Each drawer of a bedside cabinet hangs on two of these, one a side. Depths are from the cabinet's front edge.

The cabinet wall is solid wood with upright grain, 16 mm thick, and moves by 0.8% in depth over a year. It has a housing 2 mm deep and 18.2 mm high, from depth 4 to 290, with 5 mm corners. The drawer's side stands 3.7 mm from the wall and has a groove 18.5 mm high and 5 mm deep, open at both ends. Closed, the drawer side runs from depth 6 to 291. It travels 170 mm forward.

The drawer front closes against your front end at depth 6, and must stay flush with the cabinet. Its edge stands 1.5 mm from the wall. Sideways play should be under 1 mm either way. With the drawer open, the front end carries 20 N down and the groove's rear end presses 6 N up. It must slide easily and let the drawer be put back by feel. 4,000 a year.

Wood on waxed wood slides well enough at 20 N, so this is a planed acacia strip, grain lengthwise, waxed. It measures 280 x 18 x 10 mm. With 2 mm in the housing, 8 mm stands proud, which leaves 0.7 mm to the groove's floor. The height leaves 0.5 mm in the groove.

The wall moves in depth and the strip hardly does. A countersunk screw 30 mm from the front end fixes it there, so the closing face stays put. The other screw, 220 mm behind, sits in a slot with 2 mm of movement either way. The wall moves 220 x 0.8% = 1.8 mm between them. The ends have 3 mm corners, which suit the housing.

A 3.5 mm bevel on the nose steers the drawer on, and 3 mm of flat nose still meets the front when the drawer is centred. At full travel 111.5 mm remains in the groove.

The model, in CadQuery:

```python
"""Runner. Fixed at the front (-x); the rear screw slides in a slot as the case swells.

x = 0 is the strip's middle, 146 mm behind the cabinet's front edge; z = 0 is the face toward the drawer.
"""

import cadquery as cq

SCREW_D = 3
SCREW_HEAD = 2 * SCREW_D
SCREW_HOLE = 3.5
RUNNER_L, RUNNER_H, RUNNER_T, RUNNER_R = 280, 18, 10, 3
RUNNER_LEAD = 3.5  # bevel on the nose, which steers the drawer on
RUNNER_SCREW, SWELL = 110, 4  # screws from the middle; room for the case's swelling

runner = (
    cq.Workplane("XY")
    .rect(RUNNER_L, RUNNER_H)
    .extrude(-RUNNER_T)
    .edges("|Z")
    .fillet(RUNNER_R)
    .faces(">Z")
    .workplane(origin=(RUNNER_SCREW, 0, 0))
    .slot2D(SWELL + SCREW_HOLE, SCREW_HOLE)
    .cutThruAll()
    .faces(">Z")
    .edges(
        cq.selectors.BoxSelector(
            (RUNNER_SCREW - SCREW_HEAD, -SCREW_HEAD, -1),
            (RUNNER_SCREW + SCREW_HEAD, SCREW_HEAD, 1),
        )
    )
    .chamfer((SCREW_HEAD - SCREW_HOLE) / 2)
    .faces(">Z")
    .workplane(origin=(-RUNNER_SCREW, 0, 0))
    .cskHole(SCREW_HOLE, SCREW_HEAD, 90)
)

# bevel on the nose
bevel = (
    cq.Workplane("XZ", origin=(-RUNNER_L / 2, 0, 0))
    .polyline([(0, 0), (RUNNER_LEAD, 0), (0, -RUNNER_LEAD)])
    .close()
    .extrude(RUNNER_H, both=True)
)

result = runner.cut(bevel)
```
